In a two-stage hub gear, the first stage's carrier drives the second stage through this gear, which runs round the faster input shaft. Stations are from the face of the thrust washer at the second stage's end.

- Second planets: three, 35 teeth, module 1.25, 34.375 mm from the axis, from 1.55 to 21.55.
- First carrier: from 29.4 to 35.4, with a broached 20-tooth bore of module 1.25, 23.6 mm inside and 26 mm over the gaps, up to the second washer's recess at 34.8; it must float a little.
- Second thrust washer: its face at 35.2. Both washers are 12 × 26 mm, and the first lies in a recess 26.3 mm wide and 0.4 mm deeper than itself.
- Input shaft: 11.975 mm, turning about 2,600 rpm faster, in two plain bushes 12 × 14 × 12 mm.
- A fixed plate with a 32 mm hole surrounds it from 22.7 to 28.7.
- Torque: 127 Nm at peak.
- In grease; 600 a year.

The planets' centre distance fixes 20 teeth: 1.25 × (20 + 35) / 2 = 34.375 mm. Each mesh carries 127 / (3 × 0.0125) = 3.4 kN at peak, so the teeth are case hardened, in 16MnCr5.

One hobbing pass cuts the whole length. At the carrier's end the tips are turned down to 25.9 mm, and the same teeth become the spline, with 0.05 mm of play for the carrier to float. No second cutter or joint is needed.

The bore is 14 mm, H7, for two pressed bushes, and leaves 3.9 mm of steel under the tooth roots. At 34.4 mm long the gear floats 0.8 mm between its washers. The end toward the second stage has a 1.2 mm chamfer, so that it can dip into the washer's recess. Bore, spline and both ends are ground after hardening.

CAD program (build123d, mm):

```python
"""Hollow sun. The washer's face from which the stations run lies at z = -20.4."""

from math import acos, cos, degrees, hypot, pi, radians, sin, tan
from build123d import *

EDGE = 0.5  # lead-in chamfer
PRESSURE_ANGLE = 20
GEAR_FROM = -20
HUB_MODULE = 1.25
HUB_BACKLASH = 0.08
SUN_2 = 20
SUN_2_R = HUB_MODULE * (SUN_2 / 2 + 1)
PLANET_2_W = 20
END_PLAY = 0.15
THRUST_WASHER = (12, 26, 1)  # AS1226
CARRIER_T = 6
PLANET_2_AT = GEAR_FROM + THRUST_WASHER[2] + END_PLAY
POST_TOP = PLANET_2_AT + PLANET_2_W + END_PLAY + THRUST_WASHER[2]
CARRIER_1_AT = POST_TOP + CARRIER_T + 0.7
CARRIER_1_END = CARRIER_1_AT + CARRIER_T
PLANET_1_AT = CARRIER_1_END + THRUST_WASHER[2] + END_PLAY
SPLINE_R = 13
SPLINE_PLAY = 0.05
WASHER_SEAT = 0.6
SUN_FLOAT = 0.4
SPINDLE_RECESS, SUN_NOSE = 1.4, 1.2  # the first washer's recess is deeper than the sun's whole float, as no journal holds that washer; the sun's chamfered end dips into it
WASHER_FLOOR = GEAR_FROM - SPINDLE_RECESS
SUN_2_AT, SUN_2_END = WASHER_FLOOR + THRUST_WASHER[2] + SUN_FLOAT, CARRIER_1_END - WASHER_SEAT
SUN_BUSH = (12, 14, 12)
SUN_BORE_R = SUN_BUSH[1] / 2
HOLLOW_SUN = [(SUN_BORE_R, SUN_2_AT, EDGE), (SUN_2_R, SUN_2_AT, SUN_NOSE), (SUN_2_R, CARRIER_1_AT), (SPLINE_R - SPLINE_PLAY, CARRIER_1_AT),
              (SPLINE_R - SPLINE_PLAY, SUN_2_END, 0.3), (SUN_BORE_R, SUN_2_END, EDGE)]


def polar(r, angle):
    return r * cos(radians(angle)), r * sin(radians(angle))


def chamfered(corners):
    """The points of an outline whose corners are (r, z) or (r, z, chamfer)."""
    points = []
    for before, (r, z, *size), after in zip([corners[-1], *corners], corners, [*corners[1:], corners[0]]):
        for near in (before, after) if size else ():
            share = size[0] / hypot(near[0] - r, near[1] - z)
            points.append((r + share * (near[0] - r), z + share * (near[1] - z)))
        if not size:
            points.append((r, z))
    return points


def section(corners):
    """Half the section of a turned piece."""
    with BuildSketch(Plane.XZ) as sketch:
        Polygon(*chamfered(corners), align=None)
    return sketch.sketch


def flank(module, teeth, shift, thinner, root, tip, angle):
    """(radius, angle from the tooth's middle) along an involute flank."""
    pressure = radians(angle)
    base = module * teeth / 2 * cos(pressure)
    half = (pi / 2 + 2 * shift * tan(pressure) - thinner / module) / teeth + tan(pressure) - pressure
    start = max(root, base)
    radii = [start + (tip - start) * (k / 5) ** 1.5 for k in range(6)]
    return [(r, degrees(half - tan(acos(base / r)) + acos(base / r))) for r in radii]


def gear(module, teeth, z, shift=0.0, thinner=HUB_BACKLASH, addendum=1.1, dedendum=1.25, pressure=PRESSURE_ANGLE):
    """The outline of a spur gear at height z, with a tooth on +x; the blank's turned tips trim it."""
    root, tip = module * (teeth / 2 + shift - dedendum), module * (teeth / 2 + shift + addendum)
    side, step = flank(module, teeth, shift, thinner, root, tip, pressure), 360 / teeth
    with BuildSketch(Plane.XY.offset(z)) as sketch:
        with BuildLine():
            for middle in (k * step for k in range(teeth)):
                for way in (-1, 1):
                    Spline(*[polar(r, middle + way * angle) for r, angle in side])
                    if side[0][0] > root:
                        Line(polar(root, middle + way * side[0][1]), polar(side[0][0], middle + way * side[0][1]))
                ThreePointArc(polar(tip, middle - side[-1][1]), polar(tip, middle), polar(tip, middle + side[-1][1]))
                ThreePointArc(polar(root, middle + side[0][1]), polar(root, middle + step / 2), polar(root, middle + step - side[0][1]))
        make_face()
    return sketch.sketch


with BuildPart() as sun:
    revolve(section(HOLLOW_SUN), Axis.Z)
    extrude(gear(HUB_MODULE, SUN_2, WASHER_FLOOR), PLANET_1_AT - WASHER_FLOOR, mode=Mode.INTERSECT)

result = sun.part
```
